- Job: cross wall in the middle of a robot's sealed body. It ties both side plates, the floor and the deck together between two hatches.
- Datum: the wall's front face, at mid-width, level with the floor's upper face.
- Side plates: inner faces 457.3 mm apart; M5 screws come from outside at heights 41 and 81, 14.5 behind the datum.
- Floor: M4 screws from below at 0 and ±170 across, 14.5 behind.
- Deck: M4 screws from above at ±212 across, 14.5 behind. Its gasket rests at height 122.4 and presses with about 120 N.
- Cables pass in two grommets for 32 mm holes, at ±165 across and 91 high.
- Dry inside; 200 a year.

Every neighbour is screwed on from outside, so the wall needs threads on all four edges. A pan does that: 2.28 mm 5052 sheet, laser-cut, with four lips 22 mm deep folded to the same side. The lips' holes take pressed-in nuts at the sides and the bottom, and standoffs at the top that set the deck's height.

The lips stop 5.6 mm short of each corner, so they fold without meeting. The web is 457.3 mm wide and 122.4 high, which fills the space between the plates and puts the top lip under the gasket.

Two round holes take the grommets. The web also has two windows of 116 x 70 mm. The piece is anodised.

CAD program (CadQuery, mm):

```python
"""Partition.

x runs across from mid-width, y is the height and z runs back from the front face, with the lips toward +z.
The names keep the robot's axes: those in _Y are places across, those in _Z are heights.
The brief's datum lies at y = 25: take 25 off each _Z, and off WALL_TOP, to get the brief's height.
"""

import cadquery as cq

SHEET = 1.9
WALL = 2.28
PLATE = 6.35
CLINCH = {4: (5.4, 7.9, 2), 5: (6.4, 8.7, 2), 6: (8.7, 11, 4)}  # hole, body, height
STANDOFF_D = {3: 4.2, 4: 7.1}
DECK_Z = 152
SIDE_Y = 235
INNER_Y = SIDE_Y - PLATE
FLOOR_Z = 25
DECK_STANDOFF = 5
DECK_CORNER_Y = (-212, 212)  # the deck's screws: this wall takes only the corner pair
SEAL_GAP = DECK_STANDOFF - WALL
WALL_TOP = DECK_Z - SHEET - SEAL_GAP
LIP = 22
LIP_HOLE = 14.5
RELIEF = 2 * WALL + 1  # the open corners between a wall's lips
LIP_SCREW_Z, LIP_SCREW_Y = (66, 106), (-170, 0, 170)
GROMMET_Y, GROMMET_Z, GROMMET_HOLE = (-165, 165), 116, 32
PARTITION_WINDOW, PARTITION_WINDOW_Y = (116, 70), (-68, 68)


def folded(plane, start, stop, t, r=None):
    """The section of a sheet with a lip at start and at stop, bent with the inside radius r."""
    r = r or t
    bend = r + t
    return (
        plane.moveTo(start, LIP)
        .lineTo(start, bend)
        .tangentArcPoint((bend, -bend))
        .lineTo(stop - bend, 0)
        .tangentArcPoint((bend, bend))
        .lineTo(stop, LIP)
        .lineTo(stop - t, LIP)
        .lineTo(stop - t, bend)
        .tangentArcPoint((-r, -r))
        .lineTo(start + bend, t)
        .tangentArcPoint((-r, r))
        .lineTo(start + t, LIP)
        .close()
    )


middle, height = (FLOOR_Z + WALL_TOP) / 2, WALL_TOP - FLOOR_Z

across = folded(cq.Workplane("XZ", origin=(0, middle, 0)), -INNER_Y, INNER_Y, WALL).extrude(
    height / 2 - RELIEF, both=True
)
upright = folded(cq.Workplane("YZ"), FLOOR_Z, WALL_TOP, WALL).extrude(INNER_Y - RELIEF, both=True)

openings = (
    cq.Workplane("XY")
    .pushPoints([(y, GROMMET_Z) for y in GROMMET_Y])
    .circle(GROMMET_HOLE / 2)
    .extrude(WALL)
)
windows = (
    cq.Workplane("XY")
    .pushPoints([(y, middle) for y in PARTITION_WINDOW_Y])
    .rect(*PARTITION_WINDOW)
    .extrude(WALL)
    .edges("|Z")
    .fillet(10)
)

side_holes = (
    cq.Workplane("YZ")
    .pushPoints([(z, LIP_HOLE) for z in LIP_SCREW_Z])
    .circle(CLINCH[5][0] / 2)
    .extrude(SIDE_Y, both=True)
)
floor_holes = (
    cq.Workplane("XZ", origin=(0, FLOOR_Z, 0))
    .pushPoints([(y, LIP_HOLE) for y in LIP_SCREW_Y])
    .circle(CLINCH[4][0] / 2)
    .extrude(-WALL)
)
deck_holes = (
    cq.Workplane("XZ", origin=(0, WALL_TOP, 0))
    .pushPoints([(y, LIP_HOLE) for y in DECK_CORNER_Y])
    .circle(STANDOFF_D[4] / 2)
    .extrude(WALL)
)

result = (
    across.union(upright)
    .cut(openings)
    .cut(windows)
    .cut(side_holes)
    .cut(floor_holes)
    .cut(deck_holes)
)
```
